Please design the moving disc that shuts a 10 mm vacuum port. It works in a 26 mm chamber and lifts 3. Stations run from the flat seat, with the valve shut.

- **Seal:** an O-ring, 13 x 1.5, squeezed 20%. It must stay in place against 1 bar from either port.
- **Collar:** a separate 316L ring, 20 outside and 3.5 long, holds the O-ring's outer side. Its bore is 16.96, narrowing to 15.75 at the seat. Laser stitches fix it to the poppet, with gaps between them to vent the space behind it.
- **Bellows:** 316L diaphragms 0.08 thick, 21 x 13, welded on at station 8. Air inside, vacuum outside.
- **Spring:** 11.6 outside, 1.3 wire, foot at 10.5, up to 57 N.
- **Stem:** M6 stud 8.5 long, its 7.6 shoulder at 16. It is tightened with 2 N m and locking compound after welding, and the bellows must not twist. Opening blows reach an estimated 1.5 kN here.

No trapped air, grease or plating on the vacuum side. Quantity: 2,000 a year.

Turned from 316L bar, the poppet can be welded to the 316L bellows and stay bare in the vacuum.

- **Nose:** it forms the inner flank of a dovetail 1.2 deep, so metal contact stops the squeeze at 20%. It is 13.25 across at the seat and undercut at 30°. With the collar it leaves a mouth of 1.25, narrower than the 1.5 cord. A slot 1 x 1 across the nose vents the inner corner.
- **Collar seat:** 16.92 across, for 0.04 of play.
- **Weld lip:** 0.3 thick, with a groove 1 wide behind it, so that the heat needed suits the thin diaphragm.
- **Flats:** 18 across, to hold the poppet while the stem is tightened. The bellows carries no torque.
- **Boss:** an 8.7 pilot centres the spring's 9 bore. The M6 hole is blind, so it opens no leak path. The stem's shoulder bears on 17 mm² round it. Tightening clamps it with about 2 / (0.2 x 0.006) = 1,670 N, and a blow adds up to 1,500: 3,170 / 17 = 186 MPa at most. Annealed 316L yields from 170, so the face may bed in slightly, but the pilot's full 31 mm² carries only 3,170 / 31 = 102 MPa and holds. Bedding in can slacken so short a stud; the locking compound then keeps it from unscrewing.

The model, in CadQuery:

```python
"""Poppet. Its nose is the inner flank of the dovetail that keeps the seat ring in against pressure from either port."""

from math import radians, tan
import cadquery as cq

SEAT_RING = (13, 1.5)
DOVETAIL_W, DOVETAIL_L, DOVETAIL_LAND, DOVETAIL_ANGLE = 1.25, 1.2, 0.15, 30
MOUTH_R, SEAL_VENT = 0.12, 1
COLLAR_L, COLLAR_PLAY = 3.5, 0.04  # the dovetail is in two pieces
POPPET_D, POPPET_L, BELLOWS_D = 20, 8, 21
LIP_T, LIP_GROOVE = 0.3, 1
POPPET_AF = 18
BOSS_L = 8
PILOT_D = 8.7
PILOT_L = 5.5
STUD_D = 6
STUD_TAP_L = 10
SPRING_D = 11.6

POPPET_HEAD_L = POPPET_L - LIP_T - LIP_GROOVE
UNDERCUT = 2 * (DOVETAIL_L - DOVETAIL_LAND) * tan(radians(DOVETAIL_ANGLE))
MOUTH_IN, MOUTH_OUT = sum(SEAT_RING) - DOVETAIL_W, sum(SEAT_RING) + DOVETAIL_W
ROOT_IN, ROOT_OUT = MOUTH_IN - UNDERCUT, MOUTH_OUT + UNDERCUT


def disc(d, z0, z1):
    """A round boss or hole along Z, d across."""
    return cq.Workplane("XY", origin=(0, 0, z0)).circle(d / 2).extrude(z1 - z0)


def flats(across, z0, z1):
    """Two flats for a spanner."""
    return (
        cq.Workplane("XY", origin=(0, 0, z0))
        .rarray(2 * across, 1, 2, 1)
        .rect(across, across)
        .extrude(z1 - z0)
    )


nose = (
    cq.Workplane("XZ")
    .polyline([(0, 0), (MOUTH_IN / 2, 0), (MOUTH_IN / 2, DOVETAIL_LAND), (ROOT_IN / 2, DOVETAIL_L), (0, DOVETAIL_L)])
    .close()
    .revolve(360, (0, 0), (0, 1))
    .faces("<Z").edges().fillet(MOUTH_R)
    .cut(cq.Workplane("XY").box(POPPET_D, SEAL_VENT, SEAL_VENT, centered=(True, True, False)))  # vents the dovetail's inner corner
)

result = (
    nose
    .union(disc(ROOT_OUT - COLLAR_PLAY, DOVETAIL_L, COLLAR_L))
    .union(disc(POPPET_D, COLLAR_L, POPPET_HEAD_L))
    .cut(flats(POPPET_AF, COLLAR_L, POPPET_HEAD_L))
    .union(disc(BELLOWS_D - 2 * LIP_GROOVE, POPPET_HEAD_L, POPPET_L))
    .union(disc(BELLOWS_D, POPPET_L - LIP_T, POPPET_L))  # weld lip
    .union(disc(SPRING_D, POPPET_L, POPPET_L + BOSS_L - PILOT_L))  # spring seat
    .union(disc(PILOT_D, POPPET_L, POPPET_L + BOSS_L))
    .cut(disc(STUD_D, POPPET_L + BOSS_L - STUD_TAP_L, POPPET_L + BOSS_L))
)
```
